This wheel body drives a 12 kg robotic mower over grass. A soft tyre, 220 mm across its lugs and 40 mm wide, is moulded onto it afterwards; the tyre's inside is 196 mm across. All depths are from the wheel's inner face.

1. It sits on a steel hub, 14.8 mm across with two flats 11 mm apart, between 12 and 32 mm deep. An M6 screw with an 18 mm washer clamps it from outside.
2. A fixed housing with screw heads, 45 mm across, stands 12 mm into the wheel.
3. It passes 6.4 N m to the tyre, which must not creep round.
4. It takes 350 N at the tread when the mower lands on one wheel.
5. It sees sun, mud and wet grass, and its outer side is in view.
6. 16,000 are needed a year.

At 16,000 a year a mould is the obvious way, and PP-GF30 is stiff and takes up hardly any water. That asks for an even wall, so the wheel is a dish 3.5 mm thick whose inside follows the outside, even round the six pockets that leave the spokes.

Behind each spoke runs a rib from boss to rim. The ribs begin 16 mm deep, which clears the fixed screw heads by 4 mm.

The hub's hole has the two flats. With their full length bedded in, 6.4 N m presses the flats' edges with about 20 MPa. The hole narrows outwards so that the core lets go, and is closest to the hub at the clamped end. Its round sides have 0.55 degrees of draft, but its two flats only 0.1, and the core's flats are polished lengthwise to let go all the same. With 0.55 degrees on the flats too, their gap would grow from 0.06 mm at the clamped end to 0.25 mm at the inner end. If only the outer 5 mm then bear, the edges see about 80 MPa, which is all that PP-GF30 stands, and the wheel works loose. At 0.1 degrees the gap grows by only 0.03 mm, and nearly the whole length bears, with about 40 MPa at the clamped end.

Twelve keys stand 1.8 mm out of the rim for the tyre to flow round. Each carries 6.4 / 0.099 / 12, about 5 N, so the drive does not hang on the bond alone.

The model, in build123d:

```python
"""Drive wheel."""

import functools
import math
from build123d import *

def tan(degrees):
    return math.tan(math.radians(degrees))


def both(half):
    """A right half of (x, ...) rows, followed by its mirror image."""
    return [*half, *[(-x, *rest) for x, *rest in reversed(half) if x]]


def oblong(half_x, y0, y1, radius):
    return both([(half_x, y0, radius), (half_x, y1, radius)])


WHEEL_WIDTH = 40
RIM_R = 98
WHEEL_WALL = 3.5
SPOKES = 6
WHEEL_SEAT, WHEEL_FACE = 12, 32  # the ends of the wheel's boss, from its inner face
DRIVE_D = 14.8
DRIVE_FLATS = 11


def bends_of(corners):
    """At each corner: its point, the ways in and out, and the angle between them."""
    points = [Vector(c[0], c[1]) for c in corners]
    ways = [(b - a).normalized() for a, b in zip(points, points[1:] + points[:1])]
    return [(p, a, b, math.atan2(a.cross(b).Z, a.dot(b))) for p, a, b in zip(points, ways[-1:] + ways, ways)]


def grown(corners, grow):
    """Corners (x, y, radius), counter-clockwise, grown all round."""
    tips = [(p + Vector(a.Y + b.Y, -a.X - b.X) * grow / (1 + a.dot(b)), turn) for p, a, b, turn in bends_of(corners)]
    return [(tip.X, tip.Y, r and max(r + math.copysign(1, turn) * grow, 0.6)) for (tip, turn), (_, _, r) in zip(tips, corners)]


def outline(corners, grow=0.0):
    """A face through rounded corners."""
    corners, edges = grown(corners, grow), []
    for (tip, a, b, turn), (_, _, radius) in zip(bends_of(corners), corners):
        reach = radius * abs(math.tan(turn / 2))
        edges.append((tip - a * reach, tip + b * reach, a))
    rim = [Edge.make_line(edges[k - 1][1], start) for k, (start, _, _) in enumerate(edges)]
    rim += [Edge.make_tangent_arc(start, way, end) for start, end, way in edges if (end - start).length > 1e-6]
    return Face(Wire(rim))


def prism(corners, wide, narrow, draft=1.0, grow=0.0, plane=Plane.XY):
    """The outline at height wide, drawn in by the draft as far as height narrow."""
    face = outline(corners, grow)
    face = plane.offset(wide) * (face if (face.normal_at().Z > 0) == (narrow > wide) else -face)
    way = plane.z_dir * (narrow - wide)
    return Solid.extrude_taper(face, way, draft) if draft else Solid.extrude(face, way)


def peg(d, wide, narrow, at=(0, 0), draft=0.5, plane=Plane.XY):
    """A round boss or core pin, d across at height wide."""
    base = Plane(plane.from_local_coords((*at, wide)), plane.x_dir, plane.z_dir * math.copysign(1, narrow - wide))
    length = abs(narrow - wide)
    return Solid.make_cone(d / 2, d / 2 - length * tan(draft), length, base) if draft else Solid.make_cylinder(d / 2, length, base)


def turned(profile, at=(0, 0)):
    """A solid of revolution about z through profile (r, z)."""
    section = Face(Wire.make_polygon([(r, 0, z) for r, z in profile]))
    return Pos(*at) * Solid.revolve(section, 360, Axis.Z)


def rib(a, b, thick, root, tip, draft=0.6):
    """A drafted rib from point a to point b of the plan."""
    side = Vector(b[1] - a[1], a[0] - b[0]).normalized() * thick / 2
    return prism([(p[0] + s * side.X, p[1] + s * side.Y, 0) for p, s in ((a, 1), (b, 1), (b, -1), (a, -1))], root, tip, draft)


def cut(*shapes):
    add(shapes, mode=Mode.SUBTRACT)


def ring_of(shape, count, start=0.0):
    return [Rot(0, 0, start + 360 * k / count) * shape for k in range(count)]


@functools.cache
def wheel_body(wall):
    """The wheel's dish from outside, or what lies a wall further in."""
    lip, face = WHEEL_WIDTH - wall, WHEEL_WIDTH - 2.5 - wall
    rim = [(RIM_R - wall - face * tan(0.7), face)] if wall else [(RIM_R - lip * tan(0.7), lip), (RIM_R - 3.2, lip), (RIM_R - 3.8, face)]
    pocket = [(30, -6, 3), (81, -33, 6), (90, 0, 60), (81, 33, 6), (30, 6, 3)]
    with BuildPart() as body:
        add(turned([(0, 0), (RIM_R - wall, 0), *rim, (24 - wall * 0.4, face), (21 - wall * 0.4, lip),
                    (13.5 + wall, lip), (11.5 + wall, WHEEL_FACE - wall), (0, WHEEL_FACE - wall)]))
        cut(*ring_of(prism([(x - 3 * (x > 50), y, r) for x, y, r in pocket], WHEEL_WIDTH - 2, WHEEL_WIDTH - 11 - wall, 10, wall * 0.9), SPOKES))
    return body.part


def tyre_keys():
    return ring_of(rib((RIM_R - 2, 0), (RIM_R + 1.8, 0), 4, 0, WHEEL_WIDTH - 6, 1), 12, 15)


@functools.cache
def wheel_room():
    """The hollow behind the dish, less boss and ribs, with the hole for the hub."""
    play, flat_play = [0.06 + (WHEEL_FACE - WHEEL_SEAT) * tan(draft) for draft in (0.55, 0.1)]
    flats = prism(oblong(DRIVE_D, -DRIVE_FLATS / 2, DRIVE_FLATS / 2, 0), WHEEL_SEAT, WHEEL_FACE, 0.1, flat_play)  # hardly drafted, so that nearly their whole length bears; polish the core lengthwise
    with BuildPart() as room:
        add(wheel_body(WHEEL_WALL))
        cut(prism(oblong(11.4, -9.5, 9.5, 9), WHEEL_FACE - 1, WHEEL_SEAT, 1))
        cut(*ring_of(rib((9, 0), (RIM_R - 2, 0), 2.6, WHEEL_WIDTH, WHEEL_SEAT + 4), SPOKES, 30))
        add(flats & peg(DRIVE_D + 2 * play, WHEEL_SEAT, WHEEL_FACE, draft=0.55))
    return room.part


def wheel_outside():
    return wheel_body(0) + tyre_keys()


with BuildPart() as wheel:
    add(wheel_outside())
    cut(wheel_room())

result = wheel.part
```
